Inside each end of a robot's hollow lower arm, a ring of screws holds the arm to a reducer. A cable conduit moves close by. The screw heads need covering so that dirt does not pack into them and the conduit cannot catch.

Measured from the hub's centre:
- Flat milled face, 211 mm across.
- Sixteen counterbores of 26 mm on a 176 mm circle; the heads lie 1 mm below the face.
- Three M6 threads on a 124 mm circle, 120° apart.
- The only way in is an opening in the arm's outer wall, 232 mm across at the narrower end. The conduit, 44 mm thick, runs through it too.
- It comes off at each grease change, as the drain plug is behind it.
- It carries no load but a brush from the conduit. Air is dusty, with some splashes.

Two per robot, 600 a year.

With nothing to carry, this can be a flat disc, laser cut from 1.9 mm mild steel and painted. It weighs 0.5 kg, easy to hold in one hand while the screws go in.

The counterbores reach out to 176 + 26 = 202 mm. A 208 mm disc overlaps them by 3 mm all round, stays on the milled face, and passes the 232 mm opening with 12 mm a side while that is clear. Once the conduit is in, the disc has to be tilted and slid out edgeways beneath it. A disc under 202 mm would leave slots at the edge for dirt.

The recessed heads let it lie flat, so it needs no dish or spacer. Three 6.6 mm holes match the threads. They are evenly spaced, so the disc fits either hub and either way up.

CAD program (CadQuery, mm):

```python
"""Hub cover."""

import cadquery as cq

CLEAR = {3: 3.4, 4: 4.5, 5: 5.5, 6: 6.6, 8: 9, 10: 11, 12: 13.5, 16: 17.5}  # ISO 273
THIN_SHEET = 1.9
HUB_COVER_D = 208
HUB_COVER_BOLTS = (3, 124, 6, 60)  # count, circle, d, start

count, circle, d, start = HUB_COVER_BOLTS

result = (
    cq.Workplane("XY")
    .circle(HUB_COVER_D / 2)
    .polarArray(circle / 2, start, 360, count)
    .circle(CLEAR[d] / 2)
    .extrude(THIN_SHEET)
)
```
